Design the front end of a caulking gun's cradle. The cartridge is pushed against its inner face with 490 N, and nothing supports it from outside.

Datum: the cradle's axis. The cartridge is 50 mm across, with a nozzle up to 20 mm thick that passes through this part. During assembly a 12 mm hexagon key and a socket for an 8 mm nut go through the same way, on the axis.

Two rails, one above and one below, carry the load to the rear. Their inner faces are arcs of 23 mm radius, centred 4.6 mm above and below the axis. Each runs from 18 degrees before its crown, on the side where the cartridge enters, to 43 degrees past it. The rails' ends are flush with the outer face. Outdoors, wet; 200,000 pieces a year.

A flat blank is enough: S355, pierced and blanked in a two-station die, and easy to weld. Bare, it would rust in the wet, so the cradle is painted after welding. A 52 mm disc covers the cartridge's front. Two lugs grow from it to meet the rails' 23 mm arcs, 27.6 mm above and below the axis. On the entry side they end with the rails, and their corners are rounded 1.5 mm.

The centre hole is 24 mm. It clears the 20 mm nozzle and the key, which is 13.9 mm over its corners.

That hole sets the weakest section, 28 mm of metal across the middle. If the cartridge presses evenly, each half of the plate carries 245 N about 15 mm inside its rail. At 3 mm thick the stress is 245 × 15 / 42 mm³, or about 90 MPa, against a yield of 355 MPa. The ends of the seams on the open side will see more, since the pull is off the rails' centre; they need a test.

The model, in CadQuery:

```python
"""Front plate."""

import math

import cadquery as cq

CRADLE_R = 27.6
END_D = 52
END_R = 1.5
FRONT_T = 3
NOZZLE_HOLE = 24
LUG_FLANK = 60
RAIL_R, NEAR_ARC = 23, -18  # the rails' inner radius, and their edge on the entry side in degrees from the crown
RAIL_CENTRE = CRADLE_R - RAIL_R
thickness = FRONT_T
hole = NOZZLE_HOLE

near = cq.Vector(
    RAIL_R * math.sin(math.radians(NEAR_ARC)),
    RAIL_CENTRE + RAIL_R * math.cos(math.radians(NEAR_ARC)),
)

# the flank runs from the near edge down to the round end
flank = cq.Vector(math.cos(math.radians(LUG_FLANK)), math.sin(math.radians(LUG_FLANK)))
along = near.dot(flank)
foot = near - flank * (along - math.sqrt(along**2 - near.dot(near) + (END_D / 2) ** 2))

# the lug meets the round end on the far side
far_y = ((END_D / 2) ** 2 - RAIL_R**2 + RAIL_CENTRE**2) / (2 * RAIL_CENTRE)
far_x = math.sqrt((END_D / 2) ** 2 - far_y**2)

result = (
    cq.Workplane("XY")
    .moveTo(foot.x, foot.y)
    .lineTo(near.x, near.y)
    .threePointArc((0, CRADLE_R), (far_x, far_y))
    .threePointArc((END_D / 2, 0), (far_x, -far_y))
    .threePointArc((0, -CRADLE_R), (near.x, -near.y))
    .lineTo(foot.x, -foot.y)
    .threePointArc((-END_D / 2, 0), (foot.x, foot.y))
    .close()
    .extrude(thickness)
    .edges("|Z")
    .fillet(END_R)
    .faces(">Z")
    .workplane(origin=(0, 0, 0))
    .hole(hole)
)
```
